- Traps a rotating draw nut in the back of a chuck's plunger and passes the nut's 33 kN pull on to it.
- Datum: ring's front face, z = 0, against the plunger; rear negative.
- Plunger: 110 mm register, 12 mm deep; six M8 threads on a 92 mm circle, 20° either side of 60, 180, 300°.
- Nut: 74 mm flange in front, 68 mm shank through the ring.
- Three jaw hooks pass at 0, 120, 240°: 30 mm wide, inner face 41.8 mm from the axis at z = 0, leaning outward to the rear.
- At full stroke this ring, not the plunger, must meet the fixed adapter, whose hole is 102 mm. Screw heads stay sunk.
- It also houses a 5 mm detent ball, with spring and M6 set screw, acting on the shank at z = -6.5.
- One per chuck, 3,000 a year.

All the pull passes through this ring, and it is also the stroke's rear stop. I make it from 42CrMo4 tube, turned, quenched and tempered, with face and register ground.

It is 13 mm thick, so it stands 1 mm out of the 12 mm register and reaches the adapter first. The M8 heads are sunk 8.3 mm, which leaves 4.7 mm of steel under them. Each screw carries 5.5 kN of the pull, 150 MPa on its 36.6 mm².

Three notches, 40 mm wide and open to the rim, let the hooks through. They start 41 mm from the axis, just inside the hooks' inner faces, and leave a 6.8 mm wall round the nut's bore.

The detent sits in one radial hole at 60°, midway between two screws. Its outer 9 mm is tapped M6, so the set screw closes it from the rim.

The part in CadQuery (millimetres):

```python
"""Retaining ring."""

import math

import cadquery as cq

JAWS = (0, 120, 240)
BETWEEN_JAWS = (60, 180, 300)
EDGE = 1
LEAD_IN = 0.5
PLAY = 0.04  # ground sliding fits
CLEAR = 0.4  # faces that only pass each other
NUT_D = 68
RING_D = 110
RING_T = 13
RING_NOTCH_W, RING_NOTCH_X, RING_NOTCH_R = 40, 41, 5.5
RING_CIRCLE = 92
RING_HOLE, RING_SINK_D, RING_SINK_DEPTH = 9, 14, 8.3
RING_ANGLES = [a + side * 20 for a in BETWEEN_JAWS for side in (-1, 1)]
DETENT_ANGLE = BETWEEN_JAWS[0]
DETENT_HOLE = 5.1
DETENT_M = 6
DETENT_THREAD_DEPTH = 9


def on_circle(d, angles):
    return [(d / 2 * math.cos(math.radians(a)), d / 2 * math.sin(math.radians(a))) for a in angles]


def radial(angle, r, z):
    """A plane at radius r whose normal points away from the axis."""
    x, y = math.cos(math.radians(angle)), math.sin(math.radians(angle))
    return cq.Plane(origin=(r * x, r * y, z), xDir=(0, 0, -1), normal=(x, y, 0))


def turned(profile):
    """The solid of a list of (radius, z)."""
    return cq.Workplane("XZ").polyline(profile).close().revolve()


r, bore = (RING_D - PLAY) / 2, (NUT_D + CLEAR) / 2
ring = turned([(bore + LEAD_IN, 0), (r - EDGE, 0), (r, -EDGE), (r, LEAD_IN - RING_T), (r - LEAD_IN, -RING_T),
               (bore + LEAD_IN, -RING_T), (bore, LEAD_IN - RING_T), (bore, -LEAD_IN)])

# notches that pass the hooks
notches = (
    cq.Workplane("XY")
    .polarArray(RING_NOTCH_X + RING_NOTCH_W / 2, JAWS[0], 360, len(JAWS))
    .rect(RING_NOTCH_W, RING_NOTCH_W)
    .extrude(-RING_T)
    .edges("|Z")
    .fillet(RING_NOTCH_R)
)
ring = ring.cut(notches)

# screw holes, sunk from the underside
underside = cq.Plane(origin=(0, 0, -RING_T), xDir=(1, 0, 0), normal=(0, 0, -1))
ring = (
    ring.copyWorkplane(cq.Workplane(underside))
    .pushPoints([(x, -y) for x, y in on_circle(RING_CIRCLE, RING_ANGLES)])
    .cboreHole(RING_HOLE, RING_SINK_D, RING_SINK_DEPTH)
)

# detent hole, opened to the thread size at its outer end
ring = (
    ring.copyWorkplane(cq.Workplane(radial(DETENT_ANGLE, r, -RING_T / 2)))
    .pushPoints([(0, 0)])
    .cboreHole(DETENT_HOLE, DETENT_M, DETENT_THREAD_DEPTH, r)
)

result = ring
```
